- The core of a mower's drive wheel: it passes torque from the shaft to a plastic wheel.
- Shaft: hexagon 10 mm across flats, 19.7 mm long, beyond the shoulder of a 12 mm shaft. The shoulder is the datum.
- An M6 screw in the shaft's end, with an 18 mm washer, clamps the hub against the shoulder. It must clamp the hub, not the hexagon's end.
- Wheel: glass-filled polypropylene, injected round the hub from 1 to 17 mm. The mould grips and seals on the bare ends.
- Torque: 7.5 N m at peak, in both directions.
- Wet grass and fertiliser.
- Volume: 60,000 a year.

A hexagonal bore with outside splines would be slow to machine at 60,000 a year. Pressing stainless powder along the axis forms both in one stroke, and the metal stands fertiliser.

The hub is 20 mm long, 0.3 mm more than the hexagon, so the washer clamps it metal on metal and no plastic creeps under the screw. The bore is 10.06 mm across flats, a close sliding fit.

Twelve splines, 12 mm long and 1.6 mm high, hold the plastic. At 7.5 N m and a mean radius of 9.8 mm they carry 765 N together, or about 3.3 MPa on their flanks. Their 0.5 mm radii spare both the plastic and the press tool.

The splines stop short of both ends. There the hub tapers by 8 degrees to 15 mm, which centres it in the wheel's mould and shuts the plastic off.

The part in FreeCAD (millimetres):

```python
"""Wheel hub. The wheel's screw clamps it, steel on steel, against the shaft's shoulder.

The shoulder lies at z = -4, and z runs outward, toward the screw.
"""

import math
import FreeCAD as App
import Part
from FreeCAD import Vector

WHEEL_Y = 186
GEAR_Y = 157
HEX_AF = 10
HEX_Z = (25, 45)
SPLINES, SPLINE_R, SPLINE_L, HUB_END_D = 12, (9, 10.6), 12, 15                  # the steel hub in each wheel


def tan(degrees):
    return math.tan(math.radians(degrees))


def polar(r, degrees, at=(0, 0)):
    return Vector(at[0] + r * math.cos(math.radians(degrees)), at[1] + r * math.sin(math.radians(degrees)), 0)


def hexagon(flats):
    return [polar(flats / math.sqrt(3), a) for a in range(0, 360, 60)]


WHEEL_HUB = [z + GEAR_Y - WHEEL_Y for z in HEX_Z]
SPLINE_Z = WHEEL_HUB[0] + 3
HUB_ENDS = [(WHEEL_HUB[0], SPLINE_Z), (WHEEL_HUB[1], SPLINE_Z + SPLINE_L)]


def hub_section():
    root, tip = SPLINE_R
    half, r = 2.4 / 2, 0.5
    step = 360 / SPLINES
    # centre of the fillet between a spline's side and the root circle
    x, y = math.sqrt((root + r) ** 2 - (half + r) ** 2), half + r
    a = math.degrees(math.atan2(y, x))
    middle = 135 - a / 2

    # one spline and the root arc after it, counterclockwise
    p = [
        polar(root, -a),
        Vector(x, -half, 0),
        Vector(tip - r, -half, 0),
        Vector(tip, -half + r, 0),
        Vector(tip, half - r, 0),
        Vector(tip - r, half, 0),
        Vector(x, half, 0),
        polar(root, a),
        polar(root, step - a),
    ]
    spline = [
        Part.Arc(p[0], polar(r, middle, (x, -y)), p[1]).toShape(),
        Part.LineSegment(p[1], p[2]).toShape(),
        Part.Arc(p[2], polar(r, -45, (tip - r, -half + r)), p[3]).toShape(),
        Part.LineSegment(p[3], p[4]).toShape(),
        Part.Arc(p[4], polar(r, 45, (tip - r, half - r)), p[5]).toShape(),
        Part.LineSegment(p[5], p[6]).toShape(),
        Part.Arc(p[6], polar(r, -middle, (x, y)), p[7]).toShape(),
        Part.Arc(p[7], polar(root, step / 2), p[8]).toShape(),
    ]
    edges = [e.rotated(Vector(0, 0, 0), Vector(0, 0, 1), i * step) for i in range(SPLINES) for e in spline]
    return Part.Face(Part.Wire(edges))


def hub_end(z_tip, z_root, draft=8):
    """HUB_END_D across at its tip, and wider toward its root."""
    tip = HUB_END_D / 2
    root = tip + abs(z_root - z_tip) * tan(draft)
    if z_root > z_tip:
        return Part.makeCone(tip, root, z_root - z_tip, Vector(0, 0, z_tip))
    return Part.makeCone(root, tip, z_tip - z_root, Vector(0, 0, z_root))


def hub_outside():
    splines = hub_section().extrude(Vector(0, 0, SPLINE_L)).translated(Vector(0, 0, SPLINE_Z))
    return splines.multiFuse([hub_end(*end) for end in HUB_ENDS])


def hub_bore():
    points = hexagon(HEX_AF + 0.06)
    face = Part.Face(Part.makePolygon(points + points[:1]))
    bore = face.extrude(Vector(0, 0, WHEEL_HUB[1] - WHEEL_HUB[0])).translated(Vector(0, 0, WHEEL_HUB[0]))
    return bore.makeFillet(0.8, [e for e in bore.Edges if e.BoundBox.ZLength > 1])


hub = hub_outside().cut(hub_bore()).removeSplitter()

result = hub
Part.show(result)
```
